Design the right half of a toy robot's hip frame. The torso turns on it. Distances run outboard from the robot's middle, heights from the waist axis.

- Waist shaft: 3 mm steel; gearbox boss ends at 15.3.
- Crank gear: 52 teeth, module 0.5, at 18.6 to 22.4.
- Torso pinion: 10 teeth, 15.5 from the axis, at 20.3 to 22.5, on a 2 mm shaft that comes out of the gearbox inside a 3.4 mm spring. It turns the crank gear and must roll back along your frame, from 111° forward to 20° behind, with up to 0.016 N m; at 22° it turns free. A gearbox shoe follows opposite it at radius 22.15.
- Leg pin: 3 mm tip, 30 below, 0.5 behind, seated at 22.4; 36 N at 23.7.
- Fixed gear sector: inner face at 24.8, screws 14.6 below/14.7 forward and 12.3/19.3.
- Left half: meets yours at 4.0; screw 24.3 below, 2.8 behind; socket for a peg 2.4 mm thick and 3.8 long, 11 below, 2.6 behind.
- Upright, the gearbox's heel rests 3.7 behind, 7 below.
- Folded, the gearbox's back sleeve, outside radius 22.15, reaches out to 17.3 as far as 120° forward.
- Right leg's lead, 1 mm: its spare length is wound on a peg on your outer side, 12.5 behind, 16 below.

Indoor toy, 100,000 a year.

The pinion runs between the crank gear and this frame, so the frame needs internal teeth: 52 + 2 × 10 = 72, on a pitch radius of 18 mm.

I mould it in ABS, which shrinks little, so plate, guard and teeth can be one piece. The teeth stand inside a curved guard 3.1 mm thick. At 0.016 N m the pinion pushes with 0.016 / 0.0025 = 6.4 N, of which 6.4 × tan 20° = 2.3 N spreads the guard. A rib along its edge stiffens it, and it can move only 0.15 mm before the shoe backs it.

The plate is 1.5 mm. The leg pin's boss is 6.4 mm across at its root, where 36 N × 5.4 mm gives about 8 MPa. A second boss carries the sector on a raised spigot, so the screws need not take shear.

Inside, a 1.8 mm web runs to the left half and gives the heel its stop. A peg and a screw post join the halves.

The model, in CadQuery:

```python
"""Hip frame right. Right half of the hip frame, with the guard and its inner teeth (sector B), which straighten the torso.

Drawn in side view from the waist axis: X back, Y up, Z to the robot's left from its middle, so distances outboard are negative Z."""

import math
import cadquery as cq

DRAFT = 1.0
RIB_DRAFT = 0.6
GAP = 0.3  # end play between moulded faces
SNUG = 0.1
FIRM_CRUSH = 0.13  # a round peg's tip is so much wider than its hexagonal socket, whose flats yield
LEAD = 0.3  # lead-in chamfer
HIP_SHAFT_D = 3.0
PEG_D = 2.4
PEG_L = 3.8
BOSS_D = 4.6
SCREW_D, PILOT_D = 2.0, 1.6
MODULE, PRESSURE_ANGLE, SHIFT, BACKLASH = 0.5, 20, 0.3, 0.12
PINION_TEETH = 10
CRANK_TEETH = 52
RING_TEETH = CRANK_TEETH + 2 * PINION_TEETH
FACE = 1.8


def centres(a, b):
    """Centre distance of two gears with a and b teeth."""
    return MODULE * (a + b) / 2


def polar(radius, angle, about=(0, 0)):
    """A place in side view, so many degrees forward from straight up."""
    return about[0] - radius * math.sin(math.radians(angle)), about[1] + radius * math.cos(math.radians(angle))


def bearing(a, b):
    """The angle at which b lies from a."""
    return math.degrees(math.atan2(a[0] - b[0], b[1] - a[1]))


WAIST = (0, 0)
SHIFT_ANGLE = -22
FOLD = 133.3  # brings the shoulders within an arm's length of the heels, so that the arms can tip it on to its feet
HEEL_Y = 3.7  # the heel rests on the hip's web when the torso is upright
SHOE_ARC = (-29, -18.5)
WAIST_BOSS_D = 6
WAIST_BOSS_X = -15.3
SEAM = 22.8  # each leg's halves meet in this plane
SECTOR_X = -26.6
CRANK_X = SEAM - 0.4
RIGHT_PLATE = -16.8
PLATE_T = 1.5
HIP_SPLIT = -4
GUARD_R, GUARD_ARC, RING_X, RING_ARC, RING_TIP = (18.9, 22), (-13, 120), (-22.2, -19.4), (-12, 119), 17.7
RING_PHASE = RING_ARC[0] - 1
SECTOR_SCREWS = [(-14.7, -14.6), (-19.3, -12.3)]
GUIDE_AT = (0.5, -30)
WIRE_PEG_AT = (12.5, -16)
WEB_Y, WEB_TOP, WEB_BOTTOM, HIP_PEG_AT, HIP_SCREW_AT, HIP_SCREW_X = (1.9, HEEL_Y), -6.9, -25, (2.6, -11), (2.8, -24.3), -10
SPIGOT_D, SPIGOT_L = 3.8, 1.5  # locates the fixed gear sector
PIN_TIP_D = 3
PIN_LAND = 2.4


def level(height, at=(0, 0)):
    return cq.Workplane("XY", origin=(*at, height))


def inset(depth, draft):
    """How far draft brings a side in over a depth."""
    return abs(depth) * math.tan(math.radians(draft))


def loft(start, end):
    return cq.Workplane(obj=cq.Solid.makeLoft([start.val(), end.val()], True))


def disc(d, height, depth, at, draft=0.0):
    """A round boss of diameter d at a height."""
    return level(height, at).circle(d / 2).extrude(depth, taper=draft)


def slot(a, b, width, height, depth, draft):
    """A boss with round ends about a and b."""
    middle = ((a[0] + b[0]) / 2, (a[1] + b[1]) / 2)

    def outline(w, z):
        return level(z, middle).slot2D(math.dist(a, b) + w, w, bearing(a, b) + 90)

    return loft(outline(width, height), outline(width - 2 * inset(depth, draft), height + depth))


def arc_band(radii, angles, height, depth, draft=0.0):
    """Part of a ring, between two radii and two angles."""
    middle = (angles[0] + angles[1]) / 2

    def outline(margin, z):
        inner, outer = radii[0] + margin, radii[1] - margin

        def ends(r):
            turn = math.degrees(math.asin(margin / r))
            return polar(r, angles[0] + turn), polar(r, angles[1] - turn)

        return (
            level(z)
            .moveTo(*ends(outer)[0])
            .threePointArc(polar(outer, middle), ends(outer)[1])
            .lineTo(*ends(inner)[1])
            .threePointArc(polar(inner, middle), ends(inner)[0])
            .close()
        )

    if not draft:
        return outline(0, height).extrude(depth)
    return loft(outline(0, height), outline(inset(depth, draft), height + depth))


def toothed(teeth, shift, height, backlash, top=1.0, phase=0.0):
    """An involute gear's outline, with a tooth straight up unless phase turns it."""
    pitch, pressure = MODULE * teeth / 2, math.radians(PRESSURE_ANGLE)
    base, root, tip = pitch * math.cos(pressure), pitch - MODULE * (1.25 - shift), pitch + MODULE * (top + shift)
    middle = (root + tip) / 2

    def half(radius):
        roll = math.acos(min(base / radius, 1))
        thickness = MODULE * (math.pi / 2 + 2 * shift * math.tan(pressure)) - backlash
        return math.degrees(thickness / (2 * pitch) + math.tan(pressure) - pressure - math.tan(roll) + roll)

    outline = level(height).moveTo(*polar(root, phase - half(root)))
    for k in range(teeth):
        angle = phase + k * 360 / teeth
        if k:
            outline = outline.lineTo(*polar(root, angle - half(root)))
        outline = (
            outline
            .threePointArc(polar(middle, angle - half(middle)), polar(tip, angle - half(tip)))
            .lineTo(*polar(tip, angle + half(tip)))
            .threePointArc(polar(middle, angle + half(middle)), polar(root, angle + half(root)))
        )
    return outline.close()


def turned(profile, at=(0, 0)):
    """A round body from its half section (radius, height)."""
    return cq.Workplane("XZ", origin=(*at, 0)).polyline(profile).close().revolve(360, (0, 0, 0), (0, 1, 0))


def bore(d, mouth, end, at, draft=0.0):
    """A hole from height mouth to height end, with a lead-in at the mouth."""
    inward = math.copysign(1, end - mouth)
    return turned([(0, mouth), (d / 2 + LEAD / 2, mouth), (d / 2, mouth + inward * LEAD),
                   (d / 2 - inset(end - mouth, draft), end), (0, end)], at)


def socket(d, grip, mouth, end, at, crush):
    """A hexagonal socket for a round peg of diameter d that goes in as far as grip."""
    inward, flats = math.copysign(1, end - mouth), d - crush + 2 * inset(grip, RIB_DRAFT)
    hexagon = level(mouth).polyline([polar(flats / math.sqrt(3), 60 * k, at) for k in range(6)]).close()
    lead_in = turned([(0, mouth), (0.6 * d + 0.05, mouth), (d / 2 - 0.2, mouth + inward * 0.6), (0, mouth + inward * 0.6)], at)
    return hexagon.extrude(end - mouth, taper=RIB_DRAFT).union(lead_in)


def peg(d, root, tip, at):
    """A straight peg with a chamfered tip."""
    back = math.copysign(LEAD, root - tip)
    return turned([(0, root), (d / 2, root), (d / 2, tip + back), (d / 2 - LEAD, tip), (0, tip)], at)


outer = RIGHT_PLATE - PLATE_T
guide_y, guide_z = GUIDE_AT

# a third number rounds that corner
corners = [(-7, 7, 6.5), (-7, -7, 2), (-20.5, -7), (-22.6, -13, 3), (-20, -25, 2), (-9, -25.5, 4), (guide_y - 7, guide_z - 7.5, 4), (guide_y + 6.5, guide_z - 7.5, 4),
           (9.5, -23, 3), (16, -18, 3), (14, 3, 5), (6, 7, 5)]
part = level(outer).polyline([corner[:2] for corner in corners]).close().extrude(PLATE_T)
for corner in corners:
    if len(corner) > 2:
        edge = cq.selectors.NearestToPointSelector((*corner[:2], outer + PLATE_T / 2))
        part = part.edges(edge).fillet(corner[2])

# the torso pinion's shaft and spring stand here in the fold
part = part.cut(disc(7, outer, PLATE_T, polar(centres(PINION_TEETH, CRANK_TEETH), SHIFT_ANGLE + FOLD + 2)))

# The plate is open over the teeth of sector B, and sunk where the gearbox's back sleeve ends in the fold.
part = part.cut(arc_band((RING_TIP - GAP, GUARD_R[0] + 0.5), (RING_ARC[0] - 2, RING_ARC[1] + 1), RIGHT_PLATE, RING_X[1] - RIGHT_PLATE))
part = part.cut(arc_band((GUARD_R[1] - 0.5, 30), (100, FOLD - 9), RIGHT_PLATE, -0.7))
part = part.cut(arc_band((GUARD_R[1] - 0.5, 30), (100, SHOE_ARC[1] + FOLD + 2), outer, PLATE_T))  # the gearbox's shoe ends here

# guard, its edge rib, and the teeth inside it
ring = arc_band((RING_TIP, GUARD_R[0] + 0.5), RING_ARC, RING_X[0], RING_X[1] - RING_X[0]).cut(
    toothed(RING_TEETH, SHIFT, RING_X[0], -BACKLASH / 2, 1.2, RING_PHASE).extrude(RING_X[1] - RING_X[0])
)
part = (
    part
    .union(arc_band(GUARD_R, GUARD_ARC, RING_X[1], RIGHT_PLATE - RING_X[1]))
    .union(arc_band(GUARD_R, GUARD_ARC, RING_X[1], -CRANK_X - RING_X[1], DRAFT))
    .union(arc_band((GUARD_R[0] + 0.2, GUARD_R[0] + 1.6), (GUARD_ARC[0] + 1, GUARD_ARC[1] - 4), -CRANK_X, -1.6, DRAFT))
    .union(ring)
)

# outside: bosses for the fixed gear sector and the leg pin, and the peg that the spare lead is wound on
part = (
    part
    .union(slot(*SECTOR_SCREWS, BOSS_D + 0.2, outer, SECTOR_X + FACE + SPIGOT_L - outer, DRAFT))
    .union(slot(*SECTOR_SCREWS, SPIGOT_D, SECTOR_X + FACE, SPIGOT_L, -DRAFT))
    .union(disc(6.4, outer, -CRANK_X - outer, GUIDE_AT, DRAFT))
    .union(disc(3.6, outer, -10, WIRE_PEG_AT, DRAFT))
)

# inside: waist bearing, web, and the peg and the screw's post that meet the left half
web = (
    level(RIGHT_PLATE, ((WEB_Y[0] + WEB_Y[1]) / 2, (WEB_BOTTOM + WEB_TOP) / 2))
    .rect(WEB_Y[1] - WEB_Y[0], WEB_TOP - WEB_BOTTOM)
    .extrude(HIP_SPLIT - RIGHT_PLATE, taper=RIB_DRAFT)
)
part = (
    part
    .union(disc(WAIST_BOSS_D, RIGHT_PLATE, WAIST_BOSS_X - GAP - RIGHT_PLATE, WAIST, DRAFT))
    .union(web)
    .union(disc(3.6, RIGHT_PLATE, HIP_SPLIT - RIGHT_PLATE, HIP_PEG_AT, RIB_DRAFT))
    .union(peg(PEG_D, HIP_SPLIT, HIP_SPLIT + PEG_L, HIP_PEG_AT))
    .union(disc(6.4, RIGHT_PLATE, HIP_SPLIT - RIGHT_PLATE, HIP_SCREW_AT, RIB_DRAFT))
    .cut(bore(4.3, outer, HIP_SCREW_X, HIP_SCREW_AT, RIB_DRAFT))
    .cut(bore(SCREW_D + 0.4, HIP_SPLIT, HIP_SCREW_X, HIP_SCREW_AT, RIB_DRAFT))
    .cut(bore(HIP_SHAFT_D + SNUG, WAIST_BOSS_X - GAP, outer, WAIST))
)

# the leg pin's socket, relieved from behind for the pin's bead
part = part.cut(socket(PIN_TIP_D, PIN_LAND, -CRANK_X, -CRANK_X + PIN_LAND, GUIDE_AT, FIRM_CRUSH))
part = part.cut(bore(PIN_TIP_D + 0.5, RIGHT_PLATE, -CRANK_X + PIN_LAND, GUIDE_AT))
for screw in SECTOR_SCREWS:
    part = part.cut(bore(PILOT_D, SECTOR_X + FACE, RIGHT_PLATE, screw, RIB_DRAFT))

result = part
```
